Insulation is needed between one side of a motor coil and the steel tooth it is wound on, and between that coil and its neighbour. Datum: shaft axis, tooth along y, middle of the stack.
- Tooth flank at x 2.2, from y 15.7 to the yoke at y 23.8. The shoe below reaches x 3.
- The stack is 24.5 long. Plastic end caps reach 1.7 into each end, flush with the flank.
- The slot's middle is a line through the axis, 15° from the tooth; the next coil lies beyond it.
- Coil: 0.45 enamelled wire, 77 turns, machine-wound with this piece already in place. Every tenth of a millimetre is wanted for copper.
- 200 V drive, winding up to about 120 °C.
- 4.8 million a year.

The slot has no room for a moulded wall, so the liner is 0.15 mm polyester film, die-cut flat and folded hot.

One strip does four jobs. A lip at y 15.9 runs out to x 4 and covers the shoe, the next length covers the tooth's flank, another lies along the yoke, and a flap comes down the slot's middle to y 15.4. The flap stands open while the coil is wound and then closes between it and the next one, 0.02 short of the middle line.

The film is 24.9 long, 0.2 past the steel at each end. With the caps reaching 1.7 in, it overlaps them by 1.9, so current creeping from wire to steel has that far to go. Inner folds have a 0.2 radius, which keeps the film close in the corners.

The model, in CadQuery:

```python
"""Slot liner. Film that wraps one side of the coil, centred on the stack. The flap stands open for winding and is drawn shut"""

import math
import cadquery as cq

DRAFT = 0.5
TEETH = 12
SHEETS = 70
SHEET_T = 0.35
STACK = SHEETS * SHEET_T
TOOTH_W = 4.4
SLOT_TOP = 23.8
LINER_T, LINER_R, LINER_OVER = 0.15, 0.2, 0.2  # it laps each cap by 1.9, which is the shortest way from wire to iron
LIP_Y, LIP_X, FLAP_Y, FLAP_GAP = 15.9, 4, 15.4, 0.02  # its lip covers the shoe, and its flap parts the coil from the next


def lean(length, angle=DRAFT):
    return length * math.tan(math.radians(angle))


def liner_corners(inset=0):
    """The film's outer face, or its inner: the lip over the shoe, up the tooth, along the yoke, and the flap down the middle of the slot."""
    half = 180 / TEETH
    flap = lambda y: (lean(y, half) - (FLAP_GAP + inset) / math.cos(math.radians(half)), y)
    x, low, high = TOOTH_W / 2 + inset, LIP_Y + inset, SLOT_TOP - inset
    return [(LIP_X, low), (x, low), (x, high), flap(high), flap(FLAP_Y + inset * math.sin(math.radians(half)))]


outside, inside = liner_corners(), liner_corners(LINER_T)
length = STACK + 2 * LINER_OVER
liner = (
    cq.Workplane("XY")
    .workplane(offset=-length / 2)
    .polyline(outside + inside[::-1])
    .close()
    .extrude(length)
)
for points, radius in ((inside, LINER_R), (outside, LINER_R + LINER_T)):
    bends = [liner.edges(cq.selectors.NearestToPointSelector((x, y, 0))).val() for x, y in points[1:-1]]
    liner = liner.newObject(bends).fillet(radius)

result = liner
```
